Children on a garden lookout peer through this toy telescope tube. It needs no optics, but it should look like a telescope and stay where it is pointed.

- Datum: the tilt axis, which crosses the tube at mid-length.
- The holder's two arms stand 64 mm apart inside and are about 13 mm wide at the axis. Each presses on the tube's side.
- A 4.2 mm tapping screw passes through each arm and reaches 8.5 mm into the tube's side.
- The holder's floor lies 42 mm below the axis and is 19 mm wide. The tube must tilt at least 25 degrees each way above it.
- Length up to 350 mm.
- A child leans on the middle with 100 N.
- Full sun and rain, with no place for water to stand.
- Yearly need: 2,000.

An open tube drains itself and needs no second piece. I make it 308 long and 61 across, which leaves 11.5 above the holder's floor and allows about 32 degrees of tilt. A collar of 65 marks the eye end, and a short hood flares to 68 at the other.

It is injection moulded in ASA, for the sunlight. One long core would need draft over the full 308. Two cores that meet in the middle halve that, so the wall grows from about 2.5 at the ends to 3.8 at the axis, where the load enters.

The tube's wall alone is too thin for the screws. Two bosses, 9 across and 12 deep, stand out to 64 over their faces and reach into the bore just where the cores meet. Their 3.4 pilot holes are 10.5 deep and blind. They point the way the mould opens, so only the bore's two cores have to slide.

The model, in CadQuery:

```python
"""Telescope barrel."""

import math
import cadquery as cq

SIDES = (-1, 1)  # left, right


def tan(angle): return math.tan(math.radians(angle))


SCOPE_L = 308
SCOPE_D = 61
SHELL = 2.5
DRAFT = 1
COLLAR_D, COLLAR_L, HOOD_D, HOOD_L = 65, 30, 68, 10  # at the eye, and at the far end
PIVOT_D = 9
PIVOT_DEEP = 12
YOKE_GAP = 64
PILOT = 3.4


def turned(*outline):
    return cq.Workplane("XY").polyline(outline).close().revolve(360, (0, 0, 0), (0, 1, 0))


def barrel_outline(inset=0):
    """Radius and place along the barrel: an eye collar, a plain tube and a short flared hood. The bore has draft from the middle outward."""
    end, r = SCOPE_L / 2, SCOPE_D / 2
    corners = [(COLLAR_D / 2, -end), (COLLAR_D / 2, COLLAR_L - end - inset), (r, COLLAR_L - end + 1), (r, 0), (r, end - 2 * HOOD_L), (HOOD_D / 2, end - HOOD_L / 2), (HOOD_D / 2, end)]
    return [(0, -end), *((radius - inset - bool(inset) * (end - HOOD_L - abs(y)) * tan(DRAFT / 2), y) for radius, y in corners), (0, end)]


barrel = turned(*barrel_outline()).cut(turned(*barrel_outline(SHELL)))
barrel = barrel.faces("|Y").edges().fillet(0.8)

for s in SIDES:
    pivot = cq.Solid.makeCone(
        PIVOT_D / 2 + 0.2,
        PIVOT_D / 2,
        PIVOT_DEEP,
        pnt=cq.Vector(s * (YOKE_GAP / 2 - PIVOT_DEEP), 0, 0),
        dir=cq.Vector(s, 0, 0),
    )
    pilot = (
        cq.Workplane("YZ", origin=(s * YOKE_GAP / 2, 0, 0))
        .circle(PILOT / 2)
        .extrude(-s * (PIVOT_DEEP - 1.5))
    )
    barrel = barrel.union(cq.Workplane(obj=pivot)).cut(pilot)

result = barrel
```
